Water-based overspray gets into the slot on top of our anodised aluminium beams, and into the open ends of the belt holder that slides 1 mm above. One piece at each end of the holder should keep it out of both. Heights count from the belt pulleys' axis.

The slot is 10 mm wide, with lips from +30.4 to +35. The belt's back lies below at +20. The holder's end face runs from 25.5 mm in front of the beam's middle to 12 mm behind it, and from +36 to +58. Its socket is 9 mm wide, from 5 mm in front of the beam's middle to 4 mm behind it, with its roof at +53. An M3 countersunk screw comes down through the roof, 15.5 mm in from the end face, and reaches 7 mm below it. A tension screw's head lies inside, up to +43.5.

The piece slides at up to 1.2 m/s and comes off whenever the belt is tensioned. 480 a year.

Acetal slides past anodised aluminium without marking it, takes an M3 thread and shrugs off water-based paint. At this number the piece is milled.

A plate 24 mm wide and 3 mm thick covers the socket's mouth. From it a tongue 9 mm wide hangs into the slot, with 0.5 mm of play at each side, so it pushes deposits along without dragging. It ends at +28: below the lips, and still 8 mm above the belt. It can't keep paint out of the open slot beyond the holder: overspray still falls onto the belt there, and a film thinner than 0.5 mm stays on the slot's sides. So the brief is met at the holder's ends but missed at the slot. That needs a thin steel band over the slot from one end of the beam to the other, led through the holder above all that rises out of the slot. The holder must be redrawn to let the band through, and so must this piece, whose tongue would foul it.

A tenon 20 mm long holds the plate. It is 7.6 mm wide and enters the socket freely. Its top bears on the roof, where the screw draws it up, and it is 8.5 mm high, enough for the screw's 7 mm of thread. Its underside at +44.5 passes 1 mm above the tension screw's head. One screw frees it for service.

The part in CadQuery (millimetres):

```python
"""Wiper. Closes the belt holder's socket, to whose roof its tenon is screwed, and sweeps the profile's slot."""

import cadquery as cq

M3 = 3
LEAD_IN = 0.5
TOP = 35
TOP_SLOT = 10
CARRIAGE_L = 165
CARRIAGE_TOP = 58
CARRIAGE_END = CARRIAGE_L / 2
DECK = TOP + 1
HOLDER_BACK = 12
WIPER_SCREW_AT = 67
BLADE_T = 8
BLADE_TOP = 53
WIPER_T, WIPER_TONGUE, WIPER_TIP = 3, TOP_SLOT - 1, 28
TENON_L, TENON_W, TENON_H = 20, BLADE_T - 0.4, 8.5

plate = cq.Workplane(origin=(0, 0, DECK)).box(
    WIPER_T, 2 * HOLDER_BACK, CARRIAGE_TOP - DECK, centered=(False, True, False)
)
tongue = cq.Workplane(origin=(0, 0, WIPER_TIP)).box(
    WIPER_T, WIPER_TONGUE, DECK - WIPER_TIP, centered=(False, True, False)
)
tenon = (
    cq.Workplane(origin=(-TENON_L, 0, BLADE_TOP - TENON_H))
    .box(TENON_L, TENON_W, TENON_H, centered=(False, True, False))
    .faces("<X")
    .edges()
    .chamfer(LEAD_IN)
    .faces(">Z")
    .workplane(origin=(WIPER_SCREW_AT - CARRIAGE_END, 0, BLADE_TOP))
    .hole(M3)
)

result = plate.union(tongue).union(tenon)
```
